At 42,000 rpm and up to 0.07 mN m, a tiny servo motor must drive its first gear through this part. Heights count from the motor's front face: the 0.6 mm shaft stands out 1.6 mm, its last 0.9 mm flatted to 0.5 mm across, and passes a 3.1 mm hole in a deck that ends at 0.8 mm. The driven wheel has 37 teeth of module 0.12, 20° pressure angle, shift -0.6 and 4.58 mm tip diameter; it lies 2.82 mm away, from 0.9 to 1.45 mm up, and 300,000 sets are built a year.

Ten teeth give 3.7:1 at the set centres. So few teeth would be undercut without profile shift; +0.6 avoids that and matches the wheel's -0.6. The tip is 1.56 mm across and the root 1.03 mm.

I mould it in acetal, which has low friction and fills fine teeth well. The bore is 0.01 mm under the shaft's size and has the same flat, so the flat carries the torque and the press only keeps the pinion in place. About 0.22 mm of wall remains between bore and root.

The teeth are too small to gate, so they fill from a hub of 2.2 × 0.7 mm, which turns freely in the deck's hole. The bore changes from round to flatted 0.6 mm up. That step lands on the end of the shaft's flat and sets the pinion 0.1 mm clear of the motor.

The part in build123d (millimetres):

```python
"""Motor pinion. Its origin is the middle of the hub's underside, 0.1 above the motor's front face.

DECK, MOTOR_FRONT and PINION_Z are heights above the underside of the servo's case."""

import math
from build123d import *

DECK = 10.8
FAST_STAGE, LAST_STAGE = (0.12, (10, 0.6, 1.56), (37, -0.6, 4.58)), (0.15, (8, 0.5, 1.62), (29, -0.18, 4.6))
STAGES = [FAST_STAGE, FAST_STAGE, FAST_STAGE, LAST_STAGE]
CENTRES = 2.82  # of every stage
PRESSURE_ANGLE, BACKLASH, ROOT_CLEARANCE = 20, 0.012, 0.015
ROOT_FILLET = 0.3  # in modules
BORE_CHAMFER = 0.04
GRIP = 0.01
MOTOR_FRONT = 10
MOTOR_SHAFT_D, MOTOR_SHAFT_FLAT, MOTOR_SHAFT_OUT, MOTOR_FLAT_LONG = 0.6, 0.5, 1.6, 0.9
HUB_D = 2.2
HUB_HIGH = 0.7
PINION_Z = DECK - HUB_HIGH
UP = (Align.CENTER, Align.CENTER, Align.MIN)


def polar(radius, degrees):
    return radius * math.cos(math.radians(degrees)), radius * math.sin(math.radians(degrees))


def involute_teeth(module, gear, mate):
    """A spur gear's outline with a tooth on +x."""
    teeth, shift, tip_d = gear
    pressure = math.radians(PRESSURE_ANGLE)
    base_r, tip_r, root_r = module * teeth / 2 * math.cos(pressure), tip_d / 2, CENTRES - mate[2] / 2 - ROOT_CLEARANCE

    def half_tooth(radius):
        roll = math.acos(base_r / radius)
        at_pitch = (math.pi / 2 + 2 * shift * math.tan(pressure) - BACKLASH / 2 / module) / teeth
        return math.degrees(at_pitch + math.tan(pressure) - pressure - math.tan(roll) + roll)

    foot, step = half_tooth(base_r), 360 / teeth
    with BuildLine() as pitch:  # a tooth and the gap after it
        for side in (-1, 1):
            ThreePointArc(*[polar(r, side * half_tooth(r)) for r in (base_r, (base_r + tip_r) / 2, tip_r)])
        Line(polar(tip_r, -half_tooth(tip_r)), polar(tip_r, half_tooth(tip_r)))
        FilletPolyline(polar(base_r, foot), polar(root_r, foot), polar(root_r, step - foot), polar(base_r, step - foot), radius=ROOT_FILLET * module)
    with BuildSketch() as outline:
        make_face([edge.rotate(Axis.Z, k * step) for k in range(teeth) for edge in pitch.edges()])
    return outline.sketch


def pinion_outline(stage):
    module, pinion, wheel = STAGES[stage]
    return involute_teeth(module, pinion, wheel)


def flatted(d, across):
    """A round with one flat, on +x."""
    with BuildSketch() as outline:
        Circle(d / 2)
        with Locations((across - d / 2, 0)):
            Rectangle(d, d, align=(Align.MIN, Align.CENTER), mode=Mode.SUBTRACT)
    return outline.sketch


def bore_mouth(bore):
    """The lead-in of a gear's bore, in its underside."""
    with BuildPart() as mouth:
        Cone(bore / 2 + BORE_CHAMFER, bore / 2, BORE_CHAMFER, align=UP)
    return mouth.part


def keyed_bore(d, across, round_long, deep):
    """A bore that grips a shaft with a flat; the flat's end stops on the step."""
    key, mouth = flatted(d - GRIP, across - GRIP), bore_mouth(d - GRIP)
    with BuildPart() as bore:
        extrude(key, amount=deep)
        Cylinder((d - GRIP) / 2, round_long, align=UP)
        add(mouth)
    return bore.part


def pinion_bore():
    high = MOTOR_FRONT + MOTOR_SHAFT_OUT - PINION_Z
    return keyed_bore(MOTOR_SHAFT_D, MOTOR_SHAFT_FLAT, high - MOTOR_FLAT_LONG, high)


teeth, bore = pinion_outline(0), pinion_bore()
with BuildPart() as pinion:
    Cylinder(HUB_D / 2, HUB_HIGH, align=UP)
    extrude(teeth, amount=MOTOR_FRONT + MOTOR_SHAFT_OUT - PINION_Z, dir=(0, 0, 1))
    add(bore, mode=Mode.SUBTRACT)

result = pinion.part
```
